One of a heavy vehicle's suspension arms rocks on a pivot, with a caster at one end and a link to the neighbouring arm at the other. This is its main member.

Distances run along the arm from the pivot axis, which lies level across it.

- Pivot: a boss of 79.8 mm diameter goes right through, at mid-height. Round it, a plate 190 long, 120 high and 8 thick is welded to each side of the arm, clear of the slots named below.
- Caster end: a 4 mm end cap, then the caster's mounting plate from 334.
- Link end: a 15 mm cap begins at 755, and the link pin is at 920. A steel tail 25 thick and 138.5 high runs 120 past the cap into the arm, on edge, and must be fixed there at top and bottom.
- The arm passes through slots 166 wide. Near the pivot it has 87 below the axis, and 105 above it everywhere. It swings 1.2 degrees each way.
- Pivot load 48.4 kN; bending there 17 kN m, with up to 3.5 kN m of twist.
- Damp floors. 40 a year.

Bending and twist together call for a closed section. Standard square tube, 150 x 150 x 5 in S355, fits the 166 slots with 8 mm each side. It only needs sawing and drilling.

The length is 1,085 mm: 755 from the pivot to the link end's cap, and 330 to the caster end's. An 80 mm hole through both sides takes the boss, with 0.2 mm of play for welding.

That hole is the weakest section. With it taken out, the modulus is about 125,000 mm³, so 17 kN m gives 136 MPa, before the boss helps. In the whole tube, the twist adds 3.5 kN m/(2 x 145² x 5) = 17 MPa of shear. At the hole only 70 mm of each side's 150 is left, so the tube alone would see over twice that, and the strips above and below the hole would bend too. The boss and the plates welded round it must carry the twist there, so the arm can't do without them.

The tube's 140 mm inside height takes the 138.5 tail. Two 20 mm holes in the top and two in the bottom, 35 and 95 from the end, open onto the tail's edges. It is plug-welded through them, where no torch could reach from inside.

The model, in CadQuery:

```python
"""Idler tube, along z from its link end at z = 0, with y up; the pivot is at z = 755. CASTER_X, PIVOT_X, IDLER_FROM and ARM_TO count from the link pin."""

import cadquery as cq

TUBE_CAP_T = 4
CASTER_X = 1380
PAD_ENDS = (-126, 120)
PIVOT_X = 920
ARM_W = 150
ARM_WALL = 5
IDLER_FROM = 165
ARM_TO = CASTER_X + PAD_ENDS[0] - TUBE_CAP_T
BOSS_D = 80
PLUG_WELD, PLUG_WELDS = 20, (35, 95)  # holes in the tube's top and bottom, through which the tail is welded; from the tube's end


def make_tube(w, h, wall, length):
    """EN 10219 hollow section along z."""
    outer = cq.Workplane("XY").rect(w, h).extrude(length).edges("|Z").fillet(2 * wall)
    inner = (
        cq.Workplane("XY")
        .rect(w - 2 * wall, h - 2 * wall)
        .extrude(length)
        .edges("|Z")
        .fillet(wall)
    )
    return outer.cut(inner)


def make_rocker_tube(start):
    boss_hole = (
        cq.Workplane("YZ")
        .center(0, PIVOT_X - start)
        .circle(BOSS_D / 2)
        .extrude(ARM_W, both=True)
    )
    return make_tube(ARM_W, ARM_W, ARM_WALL, ARM_TO - start).cut(boss_hole)


plug_holes = (
    cq.Workplane("XZ")
    .pushPoints([(0, z) for z in PLUG_WELDS])
    .circle(PLUG_WELD / 2)
    .extrude(ARM_W, both=True)
)

result = make_rocker_tube(IDLER_FROM).cut(plug_holes)
```
